Design the bare circuit board that forms the back of a small bug robot. First-time solderers fit it by hand; we need 50,000 a year, made in panels.

Datum: centre of the back, x to the head, y left. The body below is an 18 mm radius disc centred at x = 1.3, with 4 mm radius lobes at (13.9, ±11.6) that the board's outline must cover, so the builder can line them up.

Fixed places: two light sensors at (14.4, ±12.3), splayed 9° outward; slide switch, 8.5 x 3.6 mm, at (3.1, -16); LED at (-16.2, 0); motor wire pairs at (-11.6, ±12); battery pair near (-6, -15).

Place freely: eight resistors (9 mm span), three TO-92 transistors, a DIP-8 socket, a capacitor and a trimmer (pins 5 mm apart each way, legs 0.8 x 0.3 mm). Other leads are at most 0.5 mm; pitch is 2.54 mm.

Hand soldering calls for leads through holes, so this is a 1.6 mm FR4 board, etched, drilled and routed.

The switch sets the size. Its far corner lies 19.3 mm from the centre, so the back is a 20 mm radius disc; at 18 mm the switch would overhang by 1.3 mm. Two eye lobes of 4.6 mm radius cover the body's 4 mm ones, and a 6 mm radius head brings the length to 43.2 mm.

There are 53 lead holes. Most are 0.8 mm, which lets a 0.5 mm lead drop in easily. The trimmer's legs measure 0.85 mm across their corners, so they get 1 mm holes, as do the wires.

Three perforated tabs hold the board in its panel, at the tail and both flanks. Each breaks along seven 1 mm holes and leaves stubs 0.3 mm proud. There is also one 2 mm tool hole.

CAD program (build123d, mm):

```python
"""Board."""

from math import degrees
from build123d import *

SIDES = (1, -1)  # left, right
BOARD_R, BOARD_L, BOARD_T = 20, 43.2, 1.6
SHOULDER_X, NECK_Y, NOTCH_R = 8.8, 15.1, 0.55
EYE, EYE_R, HEAD_R = (14, 11.7), 4.6, 6
HEAD_X = BOARD_L - BOARD_R - HEAD_R
TABS = (180, 90, -90)  # what is left of the panel's break-off tabs, degrees round from the head
TAB_BITES, TAB_PITCH, TAB_PROUD, BITE_D = 7, 1.7, 0.3, 1
TOOL_HOLE_AT, TOOL_HOLE = (-7, -10.5), 2
PITCH = 2.54
LEAD_HOLE = 0.8
WIDE_HOLE = 1
RESISTORS = {"R2": (-4.8, -7.5, 0), "R3": (4.8, -12, 0), "R5": (4.8, -9.3, 0), "R6": (9, -4.7, 0),
             "R7": (-1, 16.9, 0), "R9": (8, 9, 0), "R10": (-1, 14.2, 0), "R11": (-4, 11.4, 0)}
TRANSISTORS = {"Q1": (-14.7, -6.6, 0), "Q2": (-14.7, 6.6, 0), "Q3": (-7, -1.4, 0)}
CHIP_AT, CAP_AT, LED_AT = (2.2, 2.4, 0), (10.8, 1.8, -90), (-16.2, 0, 90)
TRIMMER_AT, SWITCH_AT = (-7, 5.3, 0), (3.1, -16, 0)
EYE_SPLAY = 9
EYES = {"R1": (14.4, 12.3, EYE_SPLAY), "R4": (14.4, -12.3, -EYE_SPLAY)}  # left, right
WIRE_PADS = {"J1": (-6.3, -15.2, -20), "J2": (-11.6, -12, -45), "J3": (-11.6, 12, 45)}  # cell, right motor, left motor
RES_SPAN = 9
DIP_ROWS = 7.62
TRIM_SPAN = 5


def row(count, pitch=PITCH):
    """Places along x, about the middle."""
    return [((k - (count - 1) / 2) * pitch, 0) for k in range(count)]


DIP_PINS = [(-x, DIP_ROWS / 2) for x, _ in row(4)] + [(x, -DIP_ROWS / 2) for x, _ in row(4)]
TRIM_PINS = [(-TRIM_SPAN / 2, TRIM_SPAN / 2), (0, -TRIM_SPAN / 2), (TRIM_SPAN / 2, TRIM_SPAN / 2)]
EYE_PINS = [(0, -PITCH / 2), (0, PITCH / 2)]
HOLES = {**{ref: (at, row(2, RES_SPAN), LEAD_HOLE) for ref, at in RESISTORS.items()},
         **{ref: (at, row(3)[::-1], LEAD_HOLE) for ref, at in TRANSISTORS.items()},
         **{ref: (at, EYE_PINS, LEAD_HOLE) for ref, at in EYES.items()},
         **{ref: (at, row(2), WIDE_HOLE) for ref, at in WIRE_PADS.items()},
         "U1": (CHIP_AT, DIP_PINS, LEAD_HOLE), "C1": (CAP_AT, row(2), LEAD_HOLE), "D1": (LED_AT, row(2), LEAD_HOLE),
         "RV8": (TRIMMER_AT, TRIM_PINS, WIDE_HOLE), "SW1": (SWITCH_AT, row(3), LEAD_HOLE)}


def hole_places(ref):
    (x, y, turn), pins, _ = HOLES[ref]
    return [Vector(x, y) + Vector(pin).rotate(Axis.Z, turn) for pin in pins]


def board_outline():
    step = degrees(TAB_PITCH / BOARD_R)
    with BuildSketch() as outline:
        Circle(BOARD_R)
        with Locations((SHOULDER_X, 0)):
            Rectangle(BOARD_R, 2 * BOARD_R, align=(Align.MIN, Align.CENTER), mode=Mode.SUBTRACT)
            Rectangle(HEAD_X - SHOULDER_X, 2 * EYE[1], align=(Align.MIN, Align.CENTER))
            Rectangle(EYE[0] - SHOULDER_X, 2 * NECK_Y, align=(Align.MIN, Align.CENTER))
        with Locations(*[(EYE[0], side * EYE[1]) for side in SIDES]):
            Circle(EYE_R)
        with Locations((HEAD_X, 0)):
            Circle(HEAD_R)
        fillet(outline.vertices().filter_by(lambda v: SHOULDER_X - 0.01 < v.X < HEAD_X + 0.01), NOTCH_R)
        for middle in TABS:
            first, last = (middle + way * step * (TAB_BITES - 1) / 2 for way in (-1, 1))
            with BuildLine():
                rim = CenterArc((0, 0), BOARD_R + TAB_PROUD, first, last - first)
                Polyline(rim @ 1, (0, 0), rim @ 0)
            make_face()
            with PolarLocations(BOARD_R + TAB_PROUD, TAB_BITES, first, last - first, endpoint=True):
                Circle(BITE_D / 2, mode=Mode.SUBTRACT)
    return outline.sketch


outline = board_outline()
with BuildPart() as board:
    extrude(outline, BOARD_T, dir=(0, 0, 1))
    with BuildSketch():
        for ref, (_, _, d) in HOLES.items():
            with Locations(*hole_places(ref)):
                Circle(d / 2)
        with Locations(TOOL_HOLE_AT):
            Circle(TOOL_HOLE / 2)
    extrude(amount=BOARD_T, mode=Mode.SUBTRACT)

result = board.part
```
